Design the support that carries a 0.4 kg gimbal camera ahead of a drone's battery bay. The gimbal's base, 40 mm across, stands on top with two M3 screws 24 mm to each side of its axis; a 20 mm neck runs down from it to the camera, which turns from 6 mm below the base's seat, is wider than the base and cannot be taken off the neck. The axis is 85 mm in front of the bay wall. Measured up from the base's seat, the wall offers two M4 holes at 39 mm, 20 mm to each side, and between them a 20 mm hole for the camera's leads. Landings reach 2.5 g, and it flies in rain. Yearly need: 60.

One bend joins a seat to a wall, so this is an angle of 3 mm 5052, laser-cut, bent once and powder coated. It is 64 mm wide, with a 112 mm shelf and a 62 mm upright.

The camera can't come off its neck, so a closed hole would not do. A 26 mm slot, open at the front, lets the whole gimbal slide in with its neck; two M3 clinch nuts then take the screws from above.

The upright repeats the wall's pattern: two 4.5 mm holes and a 20 mm one for a grommet through both sheets. That row is the most stressed section, with 35 mm of width left. At 2.5 g the camera pulls 9.8 N at 85 mm, or 0.83 N m, which makes 16 MPa there.

The part in build123d (millimetres):

```python
"""Camera bracket.

The origin lies on the bay wall's outer face, level with the shelf's underside, 3 mm below the gimbal's seat; -y points ahead.
BAY_Y, CAMERA_Y, SHELF_Z and SHELF_SCREW_Z are places on the whole drone.
"""

from build123d import *

CUT = Mode.SUBTRACT
SIDES = (1, -1)
CLEAR = {3: 3.4, 4: 4.5, 5: 5.5, 6: 6.6, 8: 9}  # ISO 273 clearance holes
SHEET = 2
STANDOFF_HOLE = 4.2
BAY_Y = 198
SHELF_Z, SHELF_T, SHELF_W, SHELF_L, SHELF_H, SHELF_SLOT = 700, 3, 64, 112, 62, 26
CAMERA_Y = -285
CAMERA_SCREW = 24
SHELF_SCREW_X, SHELF_SCREW_Z = 20, 742
GROMMET_HOLE = 20
SIDE = Plane.XZ  # sketches on it read x to the right and z up, and rise toward -y


def discs(points, d, plane=Plane.XY):
    with BuildSketch(plane) as sketch:
        with Locations(*points):
            Circle(d / 2)
    return sketch.sketch


def drill(points, d, plane=Plane.XY, depth=None):
    """Holes square to a plane: right through, or from the plane down to a depth."""
    extrude(discs(points, d, plane), amount=-depth if depth else 1000, both=not depth, mode=CUT)


def folded(points, t, plane):
    """The section of a bent sheet, from the corners of its outer face; the metal lies to their left."""
    ways = [(Vector(*b) - Vector(*a)).normalized() for a, b in zip(points, points[1:])]
    left = [Vector(-w.Y, w.X) for w in ways]
    inner = [Vector(*p) + n * t for p, n in zip(points, [left[0], *((a + b) / (1 + a.dot(b)) for a, b in zip(left, left[1:])), left[-1]])]
    with BuildSketch(plane) as sketch:
        Polygon(*points, *inner[::-1], align=None)
        for corners, radius in ((inner[1:-1], t), (points[1:-1], 2 * t)):
            fillet([sketch.vertices().sort_by_distance(Vector(c))[0] for c in corners], radius)
    return sketch.sketch


SHELF_HOLES = [(s * SHELF_SCREW_X, SHELF_SCREW_Z) for s in SIDES]
SHELF_Y = -BAY_Y - SHEET

with BuildPart() as part:
    extrude(folded([(-SHELF_L, 0), (0, 0), (0, SHELF_H)], SHELF_T, Plane.YZ), amount=SHELF_W / 2, both=True)
    with BuildSketch():
        SlotCenterPoint((0, -SHELF_L), (0, CAMERA_Y - SHELF_Y), SHELF_SLOT)
    extrude(amount=SHELF_T, mode=CUT)
    drill([(s * CAMERA_SCREW, CAMERA_Y - SHELF_Y) for s in SIDES], STANDOFF_HOLE)
    drill([(x, z - SHELF_Z) for x, z in SHELF_HOLES], CLEAR[4], SIDE)
    drill([(0, SHELF_SCREW_Z - SHELF_Z)], GROMMET_HOLE, SIDE)

result = part.part
```
